A two-blade drone rotor has its blades on vertical pivots 92 mm apart, held below by the hub; this part holds the pivots' upper ends. Each pivot is a 14 mm sleeve with an M8 screw coming up through it, ending 13.7 mm above the part's underside. A 4 mm thick nut has to fit on that end too. Round each sleeve a 28 mm disc spring pushes up with 680 N. The four M5 cap screws that hold the hub go in from above, past this part: their 8.5 mm heads are centred 14.5 mm either side of the line through the pivots, and 9 mm either side of its middle. The blades pull outward in opposite directions, and up to 3.9 kN of each pull reaches this part. It spins at up to 2,750 rpm in rain. The year's quantity is 800.

The two pulls oppose each other, so the cover is chiefly a tie bar. I mill it from 7075-T6 as a dog-bone 7 mm thick: 42 mm round ends cover the springs, and a 19 mm waist joins them, which the hub screws' heads pass with 0.75 mm to spare.

A 2 mm deep pocket along the top saves weight at the waist. About 111 mm² remain there, so 3.9 kN gives 35 MPa on average. The sleeves pull about 2 mm below the middle of that section, so bending can add 64 MPa at the underside: about 100 MPa in all, a fifth of the alloy's yield strength.

Each sleeve enters a 14 mm seat 2 mm deep, which takes the side load off the screw. Above it 5 mm of M8 thread clamps the cover solidly on the sleeve, so the spring alone sets the blade's drag. With the nut on top, 2.7 mm of screw still shows. The top edge has a 1.5 mm chamfer. Black anodising protects the alloy from the rain.

CAD program (CadQuery, mm):

```python
"""Clamp cover."""

import cadquery as cq

PIVOT_X = 46
SLEEVE_D = 14
SLEEVE_SEAT = 2
COVER_R = 21
COVER_WAIST = 9.5
COVER_T = 7
SIDES = (-1, 1)

PIVOTS = [(s * PIVOT_X, 0) for s in SIDES]


def dog_bone(end, waist, half, blend, thickness):
    bar = cq.Workplane("XY").rect(2 * PIVOT_X, 2 * waist).extrude(thickness)
    inner = cq.selectors.BoxSelector((-half, -waist - 1, -1), (half, waist + 1, thickness + 1))
    return (
        cq.Workplane("XY")
        .pushPoints(PIVOTS)
        .circle(end)
        .extrude(thickness)
        .union(bar)
        .edges("|Z")
        .edges(inner)
        .fillet(blend)
    )


cover = dog_bone(COVER_R, COVER_WAIST, PIVOT_X, 12, COVER_T).faces(">Z").edges().chamfer(1.5)

pocket = cq.Workplane("XY", origin=(0, 0, COVER_T - 2)).rect(46, 10).extrude(2).edges("|Z").fillet(4)
sleeve_seats = cq.Workplane("XY").pushPoints(PIVOTS).circle(SLEEVE_D / 2).extrude(SLEEVE_SEAT)
cover_holes = cq.Workplane("XY").pushPoints(PIVOTS).circle(8 / 2).extrude(COVER_T)

result = cover.cut(pocket).cut(sleeve_seats).cut(cover_holes)
```
